A paint pump's hollow piston carries a carbide valve seat, 13.8 mm across with a 4 mm hole, which this part must hold against a shoulder while paint flows up through the middle. From the piston's lower end face, the bore has an M16 × 1 thread to 11 mm and is then 15 mm wide to 14 mm and 13.85 mm beyond; the seat's underside lies at 32 mm, and an 11 × 1.5 O-ring must seal the corner between seat and bore. Delivery pressure of 207 bar pushes the seat down with 3.1 kN on every up stroke, about 700 times a minute; the part must not stand out of the piston, must come out with a common hand tool, and is needed 3,000 times a year.

The thread is at the mouth and the seat 32 mm up, so the part is a long hollow screw that fills the distance and ends flush with the piston. It is turned from stainless 303.

The M16 × 1 thread is 9 mm long. Above it the shank drops to 13.75 mm, which is below the thread's root, so the threading tool runs out freely and the shank enters the bore with 0.05 mm a side.

A 2.1 mm chamfer at the top makes a three-cornered room for the O-ring and wedges it against both bore and seat. The face left inside it, 9.55 mm down to the 6.2 mm bore, carries 3,100 N / 41 mm² = 75 MPa.

The 6.2 mm bore is wider than the seat's hole, so it does not throttle the flow. The price is a shallow grip for the 6 mm hexagon key: only the socket's corners stand outside the bore, by 0.36 mm, over 7 mm of depth.

CAD program (CadQuery, mm):

```python
"""Seat retainer."""

import math

import cadquery as cq

SMALL_SEAT_AT = 32

retainer = (
    cq.Workplane("XY")
    .circle(16 / 2)
    .extrude(9)
    .faces("<Z")
    .edges()
    .chamfer(0.7)
    .faces(">Z")
    .workplane()
    .circle(13.75 / 2)
    .extrude(SMALL_SEAT_AT - 9)
    .faces(">Z")
    .edges()
    .chamfer(2.1)  # the chamfer wedges the O-ring against bore and seat
    .faces(">Z")
    .workplane()
    .hole(6.2)
)

hexagon = cq.Workplane("XY").polygon(6, 6 / math.cos(math.pi / 6)).extrude(7)

result = retainer.cut(hexagon)
```
